Two ring magnets, one above and one below, hold a turbomolecular pump's rotor at its height by pulling on a disc on the shaft. Distances are in mm below a shoulder on the shaft.

- Shaft: 8.995 across below the shoulder, which is 11.76 across. An M8 nut, 14.5 across, clamps the part from 11.2 upward.
- Magnets: pole faces at 6.8 and 11.6, each with poles from 18 to 27 and from 41 to 57.9 across. They give 0.29 T across a gap of 0.4 on either side, and must lift 15 N.
- A fixed ring, 47 across inside, surrounds the gap between the magnets.
- Touchdown bearings of 12 bore start 0.2 above the shoulder. The part lands on their inner ring to stop upward travel.
- Speed 48,000 rpm; thin, dry nitrogen.
- Make 600 a year.

The disc must be magnetic and must not rust, and no plating is wanted at a 0.4 mm gap. Stainless 430 meets all three. It is turned, then its bore and end faces are ground, because a tilted face would eat into that gap.

At 46 mm across, the disc covers 342 mm² of the outer pole, close to the inner pole's 318. Together they give 0.29² × 660e-6 / (2 × 1.257e-6) = 22 N, against 15 N of weight. It clears the surrounding ring by 0.5 mm. A thickness of 4 mm leaves 0.4 mm on each side.

The hub brings the length to 11.2 mm, so the nut clamps it against the shaft's shoulder. At 14.5 mm across it overlaps the bearing's inner ring and serves as the stop. A 0.5 mm chamfer in its bore clears the root of the shoulder.

The rim moves at 116 m/s. The stress at the bore is about 0.83 × 7,700 × 116² = 86 MPa, well below the steel's yield of some 205.

The part in CadQuery (millimetres):

```python
"""Thrust disc. Origin on the axis at the disc's underside, 11.2 below the shaft's shoulder; Z points up, toward the shoulder."""

import cadquery as cq

EDGE = 0.5
LOWER_BEARING = (12, 21, 5)
LOWER_RETAINER_Z = 43
AXIAL_GAP = 0.4
AXIAL_PLAY = 0.2
DISC_D, DISC_T, DISC_BORE, HUB_D = 46, 4, 9, 14.5
YOKE_Z = 26
PAIR_Z = LOWER_RETAINER_Z - 2 * LOWER_BEARING[2]
DISC_Z = YOKE_Z - AXIAL_GAP - DISC_T

hub = PAIR_Z - AXIAL_PLAY - DISC_Z
part = (
    cq.Workplane("XY")
    .circle(DISC_D / 2)
    .extrude(DISC_T)
    .faces(">Z")
    .workplane()
    .circle(HUB_D / 2)
    .extrude(hub - DISC_T)
    .faces(">Z")
    .workplane()
    .hole(DISC_BORE)
    .faces(">Z")
    .edges(cq.selectors.RadiusNthSelector(0))
    .chamfer(EDGE)  # clears the root of the shaft's shoulder
)

result = part
```
